Grippers bolt to this part, the last turning piece of the arm. Its outer face must follow ISO 9409-1-50-4-M6 and lie 24 mm from the output face of the last reducer, which is our zero.

The reducer's hub is 54 mm across and stands 3 mm proud of a fixed body 72 mm across. It has eight M4 threads on a 41 mm circle, at 22.5° and every 45° on, and a hole for a 4 mm pin 22 mm from the axis, at 180°. An O-ring of 26 mm mean diameter lies in its face. The hub is open in the middle, and reducer grease must not come out through it.

The load is 20 kg, centred 60 mm ahead of the tool face and 60 mm off axis, with 66 N m of torque at peak. The tool's pin belongs at 0°. Fitters set the axis to zero by a mark at 90°, on the edge nearest the reducer. Tools are changed often.

Frequent tool changes wear threads and the register, so the flange is steel: 42CrMo4 bar, bought quenched and tempered, which needs no heat treatment after turning.

The tool side has the standard's 31.5 mm recess, 6 mm deep, four M6 threads and a 6 mm pin hole on the 50 mm circle. Behind the recess an 18 mm web stays blind. It presses on the O-ring and closes the reducer.

A 54 mm recess, 2 mm deep, centres the flange on the hub and leaves 1 mm to the fixed body. The eight M4 heads are sunk from the tool face and clamp 8 mm of metal. At 4 kN each they hold 8 × 4 × 0.15 × 20.5 = 98 N m by friction, against 66; the pin only clocks the joint.

The rim is 73 mm across where the standard has 63, so grippers must centre in the recess. A shallow groove runs round it. A V notch, 1 mm deep, marks zero.

The model, in build123d:

```python
"""Tool flange."""

import math
from functools import cache
from typing import NamedTuple
from build123d import *

FLANGE_X = 125
WRIST_NOSE = 71
TOOL_D, TOOL_GROOVE_AT = 73, 11
NOTCH = 1
WAVE_HUB_D = 54
WAVE_FLANGE = (20, 30)
WAVE_OUTPUT_BOLTS = {5: (36, 6), 6: (41, 4)}
WAVE_DOWEL_R = 22
WAVE_6_X = WRIST_NOSE + WAVE_FLANGE[1]
PITCH = {3: 0.5, 4: 0.7, 5: 0.8, 6: 1, 8: 1.25, 10: 1.5, 12: 1.75, 16: 2}
CLEARANCE = {3: 3.4, 4: 4.5, 5: 5.5, 6: 6.6, 8: 9, 10: 11, 12: 13.5}
DRILL_POINT, JIG_POINT = 140, 118
TIGHT = 0.02
FRONT = (1, 0, 0)
FAR = (0, 1, 0)
UP = (0, 0, 1)
ORIGIN = (0, 0, 0)


def facing(at, way):
    """The plane through a point whose normal is way."""
    across = Vector(FAR if abs(way[0]) > 0.99 else FRONT)
    return Plane(at, across - Vector(way) * across.dot(Vector(way)), way)


def polar(r, angle, about=(0, 0)):
    return about[0] + r * math.cos(math.radians(angle)), about[1] + r * math.sin(math.radians(angle))


def spots(plane, points):
    return [tuple(plane.from_local_coords(p)) for p in points]


def circle_of(at, way, pcd, count, start=0):
    return spots(facing(at, way), [polar(pcd / 2, start + 360 * k / count) for k in range(count)])


def outline(points, inset=0):
    """A polygon through (u, v) or (u, v, corner radius), drawn smaller by inset."""
    with BuildSketch() as sketch:
        Polygon(*[p[:2] for p in points], align=None)
        if inset:
            offset(amount=-inset, kind=Kind.INTERSECTION)
        for u, v, *radius in points:
            if radius:
                fillet(sketch.vertices().sort_by_distance((u, v, 0))[0], max(radius[0] - inset, min(radius[0], 3)))
    return sketch.sketch


def prism(sketch, plane, height, draft=0, edge=0):
    """A sketch extruded from a plane (against its normal if height is negative), with draft and a rounded far edge."""
    with BuildPart() as lump:
        extrude([f if f.normal_at().Z > 0 else -f for f in sketch.faces()], abs(height), taper=draft)
        if edge:
            fillet(lump.faces().sort_by(Axis.Z)[-1].edges(), edge)
    return plane * (lump.part if height > 0 else lump.part.mirror(Plane.XY))


@cache
def revolved(profile):
    with BuildPart() as lump:
        with BuildSketch(Plane.XZ):
            add(outline(profile))
        revolve(axis=Axis.Z)
    return lump.part


def spun(profile, plane=Plane.XY, mode=Mode.ADD):
    """Revolves (r, z) or (r, z, corner radius) about the plane's normal."""
    return add(plane * revolved(tuple(profile)), mode=mode)


class Round(NamedTuple):
    """A turned shape along z: steps (diameter, where it ends) outside and inside, all outer corners chamfered. A bore of 0 is a web.
    flare: how far the bore widens, at 30 degrees, toward its first end."""
    start: float
    outside: list
    inside: list = []
    edge: float = 0.5
    flare: float = 0

    def chain(self, steps, sign):
        points, z, radii = [], self.start, [None, *[d / 2 for d, _ in steps], None]
        for (d, stop), before, after in zip(steps, radii, radii[2:]):
            r = d / 2
            rises = (math.inf if other is None else max(sign * (r - other), 0) for other in (before, after))
            first, last = (0 if not d else self.edge if rise > self.edge + 0.5 or not self.edge else rise for rise in rises)
            points += [(r - sign * first, z), (r, z + first)] if first else [(r, z)]
            points += [(r, stop - last), (r - sign * last, stop)] if last else [(r, stop)]
            z = stop
        if self.flare and sign < 0:
            points[:2] = [(radii[1] + self.flare, self.start), (radii[1], self.start + self.flare * math.sqrt(3))]
        return [p for p, q in zip(points, points[1:] + [None]) if q is None or math.dist(p, q) > 1e-6]

    def profile(self):
        bore = self.chain(self.inside, -1) if self.inside else [(0, self.start), (0, self.outside[-1][1])]
        return self.chain(self.outside, 1) + bore[::-1]


def turn(shape, plane=Plane.XY, mode=Mode.ADD):
    return spun(shape.profile(), plane, mode)


class Holes(NamedTuple):
    """Like holes. kind: drill, ream or tap; head: a counterbore (d, depth) or a countersink (d,); over: metal above the mouth;
    jig: made with a twist drill in a jig."""
    name: str
    at: list
    way: tuple
    kind: str
    d: float
    depth: float
    through: bool = False
    head: tuple = ()
    over: float = 0
    jig: bool = False

    @property
    def worked(self):
        """How deep the last tool cuts at its full diameter."""
        return self.depth + self.through * (2 * PITCH[self.d] + 0.2 if self.kind == "tap" else 1)

    @property
    def drilled(self):
        """Diameter and full depth of the drilled hole."""
        if self.kind == "tap":
            return round(self.d - PITCH[self.d], 1), self.worked + 2 * PITCH[self.d]
        return (round(self.d - 0.3, 1), self.worked + (not self.jig)) if self.kind == "ream" else (self.d, self.worked)

    def cuts(self):
        (d, depth), top = self.drilled, self.over + 1
        mouth = [(self.d / 2, top)]
        if self.head:
            r, sunk = self.head[0] / 2, self.head[1:]
            mouth = [(r, top), (r, -sunk[0]), (self.d / 2, -sunk[0])] if sunk else [(r, top), (r, 0), (self.d / 2, self.d / 2 - r)]
        shank = [(self.d / 2, -self.worked)] * (d < self.d) + [(d / 2, -self.worked)] * (depth > self.worked)
        point = depth + d / 2 / math.tan(math.radians((JIG_POINT if self.jig else DRILL_POINT) / 2))
        tool = revolved(((0, top), *mouth, *shank, (d / 2, -depth), (0, -point)))
        return [facing(p, self.way) * tool for p in self.at]

    def threads(self):
        return [{"male": False, "d": self.d, "pitch": PITCH[self.d], "from": list(p), "to": list(Vector(p) - Vector(self.way) * self.depth)} for p in self.at]


def tapped(name, at, way, size, depth, **more):
    return Holes(name, at, way, "tap", size, depth, **more)


def passing(name, at, way, size, depth, **more):
    return Holes(name, at, way, "drill", CLEARANCE[size], depth, True, **more)


class Notch(NamedTuple):
    """A V groove of 90 degrees. start and stop lie in its bottom; way: where it opens."""
    name: str
    start: tuple
    stop: tuple
    way: tuple

    def cuts(self):
        run, top = Vector(self.stop) - Vector(self.start), 3 * NOTCH
        groove = prism(outline([(0, 0), (top, -top), (top, top)]), Plane(self.start, self.way, run), run.length)
        return [groove + [Plane(at, run, self.way) * revolved(((0, 0), (top, top), (0, top))) for at in (self.start, self.stop)]]


def machine(*features):
    """Cuts the notches, then the holes."""
    for drilled in (False, True):
        if cuts := [cut for feature in features if isinstance(feature, Holes) == drilled for cut in feature.cuts()]:
            add(cuts, mode=Mode.SUBTRACT)


TOOL_FACE, TOOL_GRIP, TOOL_GROOVE = FLANGE_X - WAVE_6_X, 8, (1.5, 1)
TOOL_FLANGE = Round(-2, [(TOOL_D - 3, 2), (TOOL_D, TOOL_FACE)], [(WAVE_HUB_D, 0), (0, TOOL_FACE - 6), (31.5, TOOL_FACE)])
TOOL_FLANGE_HOLES = [
    passing("output screws", circle_of((0, 0, TOOL_FACE), UP, WAVE_OUTPUT_BOLTS[6][0], 8, 22.5), UP, WAVE_OUTPUT_BOLTS[6][1], TOOL_FACE, head=(7.5, TOOL_FACE - TOOL_GRIP)),
    tapped("tool screws", circle_of((0, 0, TOOL_FACE), UP, 50, 4, 45), UP, 6, 10),
    Holes("tool dowel", circle_of((0, 0, TOOL_FACE), UP, 50, 1), UP, "ream", 6, 8),
    Holes("output dowel", [(-WAVE_DOWEL_R, 0, TOOL_FACE)], UP, "ream", 4 - TIGHT, TOOL_FACE, True)]
TOOL_NOTCH = Notch("zero of axis 6", *[(0, TOOL_D / 2 - NOTCH, z) for z in (0, TOOL_GROOVE_AT - 3)], FAR)


def grooved_piece(shape, groove, *holes):
    """groove: its start, width and diameter."""
    z, width, d = groove
    with BuildPart() as part:
        turn(shape)
        turn(Round(z, [(d + 10, z + width)], [(d, z + width)], 0), mode=Mode.SUBTRACT)
        machine(*holes)
    return part.part


def point(place, at=ORIGIN):
    return list((place * Pos(*at)).position)


width, depth = TOOL_GROOVE

result = grooved_piece(TOOL_FLANGE, (TOOL_GROOVE_AT, width, TOOL_D - 2 * depth), *TOOL_FLANGE_HOLES, TOOL_NOTCH)
```
